Design the base beam of a linear axis, 200 a year, for a dry hall. Datum: middle of the top edge, near end; x along, y across.

- Two rails, 23 wide with 1 mm foot chamfers, at y ±72. M6 screws every 60 from x 30 to 1,470 reach 7 below them.
- Rack, 29 wide, back at y 44. M8 screws at y 35, every 125 from x 100 to 1,350, reach 10 below it. Two 8 mm pins at x 72.5 and 1,002.5 must not sink.
- Stops: M10 at y 2 and −38, x 12, 1,172 and 1,272.
- Front: M8 at x 215, 515, 815, 1,115, 43 down; M6 at x 58, 76, 457, 717, 1,117, 14 down.
- Welded feet, 100 below datum, at x 0–300 and 1,100–1,500, with 9 mm holes through them at x 12 and 1,172, y 2 and −38. Caps 4 thick close x 0 and 1,500.

Rails and rack: parallel within 0.02. Load: 165 kg at mid-span, 0.05 bending; 14 kN along x, 41.5 above a stop's base.

The feet leave 800 mm open, and the top needs threads everywhere. A sawn S355 tube, 200 x 100 with a 12 mm wall, gives both: it bends about 0.01 mm under 165 kg.

The wall follows from the screws. Three seats are milled 3 mm deep, which leaves 9 mm under rails and rack, more than a diameter for M6 and M8. The stops stand on the uncut top and get the full 12 mm for M10.

Each seat is 1 mm wider than its rail or rack, which lies against one shoulder: the inner one for the rails, the back one for the rack. The shoulder bears 2 mm above the rails' chamfers. All seats are cut in one clamping after welding, since weld heat would spoil 0.02 mm.

The pin holes end on a step 7.5 mm below the seat, with a 5 mm vent beyond. Four 9 mm holes in the floor take clamping studs during machining and drain the coolant.

The model, in build123d:

```python
"""Beam. Origin: middle of the top edge at the module's near end."""

from math import cos, pi, radians
from build123d import *

def row(first, pitch, count):
    """Evenly spaced places along a line."""
    return [first + k * pitch for k in range(count)]


TAP_DRILL = {5: 4.2, 6: 5.0, 8: 6.8, 10: 8.5}
JIG_DRILL_POINT = 118
LENGTH = 1500
BEAM_W, BEAM_H, BEAM_R = 200, 100, 12  # the inside corners are drawn sharp and the tube's scarfed seam flush
WALL = 12  # leaves over a diameter of thread for every screw in the top, under the seats too
CAP_T = 4
SEAT_DEPTH = 3  # takes up the tube's bow and crown, and the shoulders reach past the chamfers of rails and rack
SEAT_ROOM = 1  # a seat is this much wider than what lies in it
TRAY_M, TRAY_DOWN = 8, 43  # holes for a cable tray, below the beam's top
TRAY_X = row(215, 300, 4)
SWITCH_M, SWITCH_DOWN = 6, 14  # holes for switch mounts
SWITCH_THREAD, SWITCH_DRILLED = 7, 9
SWITCH_X = [58, 76, 457, 717, 1117]
RAIL_W = 23
RAIL_Y = 72
RAIL_PITCH, RAIL_HOLES = 60, 25
RAIL_HOLE_X = row(30, RAIL_PITCH, RAIL_HOLES)
RAIL_M = 6
MODULE = 3
HELIX = 19.528
TEETH = 100
TOOTH_PITCH = round(pi * MODULE / cos(radians(HELIX)), 3)
RACK_L = TEETH * TOOTH_PITCH
RACK_W = 29
RACK_X, RACK_BACK_Y = 37.5, 44
RACK_PITCH, RACK_HOLES, RACK_HOLE_IN = 125, 8, 9
RACK_SPARE_HOLES = 3  # in the beam, for a further length of rack
RACK_HOLE_X = row(RACK_PITCH / 2, RACK_PITCH, RACK_HOLES)
RACK_M = 8
DOWEL_D, DOWEL_END = 8, 35  # holes H7; the rack comes with them drilled to DOWEL_DRILL
DOWEL_DRILL, DOWEL_VENT = 7.7, 5
DOWEL_IN = 7.5  # a dowel stops on a step this deep in the beam, and can't sink into the tube
DOWEL_X = [DOWEL_END, RACK_L - DOWEL_END]
RACK_HOLE_Y = RACK_BACK_Y - RACK_HOLE_IN
STOP_X, STOP_Y = (12, 1172), -18
STOP_M = 10
STOP_PITCH = 40
STOP_SCREWS = [(x, STOP_Y + side * STOP_PITCH / 2) for x in STOP_X for side in (-1, 1)]
STOP_SHIFT = 100  # to a second place for the far stop
STOP_SPARES = [(x + STOP_SHIFT, y) for x, y in STOP_SCREWS if x == STOP_X[1]]
DRAIN_D = 9  # below the stop screws, through tube and feet: they take the machining studs and drain the coolant
SEATS = [
    (RAIL_Y + SEAT_ROOM / 2, RAIL_W + SEAT_ROOM),
    (RACK_BACK_Y - (RACK_W + SEAT_ROOM) / 2, RACK_W + SEAT_ROOM),
    (-RAIL_Y - SEAT_ROOM / 2, RAIL_W + SEAT_ROOM),
]
RAIL_SCREWS = [(x, side * RAIL_Y) for side in (1, -1) for x in RAIL_HOLE_X]
RACK_SCREWS = [(RACK_X + x, RACK_HOLE_Y) for x in RACK_HOLE_X]
RACK_SPARES = [(x, RACK_HOLE_Y) for x in row(RACK_SCREWS[-1][0] + RACK_PITCH, RACK_PITCH, RACK_SPARE_HOLES)]
DOWELS = [(RACK_X + x, RACK_HOLE_Y) for x in DOWEL_X]
FROM_TOP = (Align.CENTER, Align.MAX)


def seat_grooves():
    """The three seats across the beam, below its top face."""
    with BuildSketch() as grooves:
        for y, width in SEATS:
            with Locations((y, 0)):
                Rectangle(width, SEAT_DEPTH, align=FROM_TOP)
    return grooves.sketch


with BuildPart() as beam:
    with BuildSketch(Plane.YZ.offset(CAP_T)):
        with Locations((0, -BEAM_H / 2)):
            RectangleRounded(BEAM_W, BEAM_H, BEAM_R)
            Rectangle(BEAM_W - 2 * WALL, BEAM_H - 2 * WALL, mode=Mode.SUBTRACT)
    extrude(amount=LENGTH - 2 * CAP_T)
    extrude(Plane.YZ * seat_grooves(), amount=LENGTH, mode=Mode.SUBTRACT)
    for places, d in ((RAIL_SCREWS, RAIL_M), (RACK_SCREWS + RACK_SPARES, RACK_M), (STOP_SCREWS + STOP_SPARES, STOP_M)):
        with Locations(*places):
            Hole(d / 2, 2 * WALL)
    with Locations(*DOWELS):
        Hole(DOWEL_D / 2, SEAT_DEPTH + DOWEL_IN)
    with Locations(*[(x, y, -SEAT_DEPTH - DOWEL_IN) for x, y in DOWELS]):
        CounterSinkHole(DOWEL_VENT / 2, DOWEL_DRILL / 2, WALL, JIG_DRILL_POINT)
    with Locations(*[(x, y, -BEAM_H) for x, y in STOP_SCREWS]):
        Hole(DRAIN_D / 2, 2 * WALL)
    with Locations(Plane.XZ.offset(BEAM_W / 2)):
        with Locations(*[(x, -TRAY_DOWN) for x in TRAY_X]):
            Hole(TRAY_M / 2, 2 * WALL)
        with Locations(*[(x, -SWITCH_DOWN) for x in SWITCH_X]):
            CounterBoreHole(TAP_DRILL[SWITCH_M] / 2, SWITCH_M / 2, SWITCH_THREAD, SWITCH_DRILLED)

result = beam.part
```
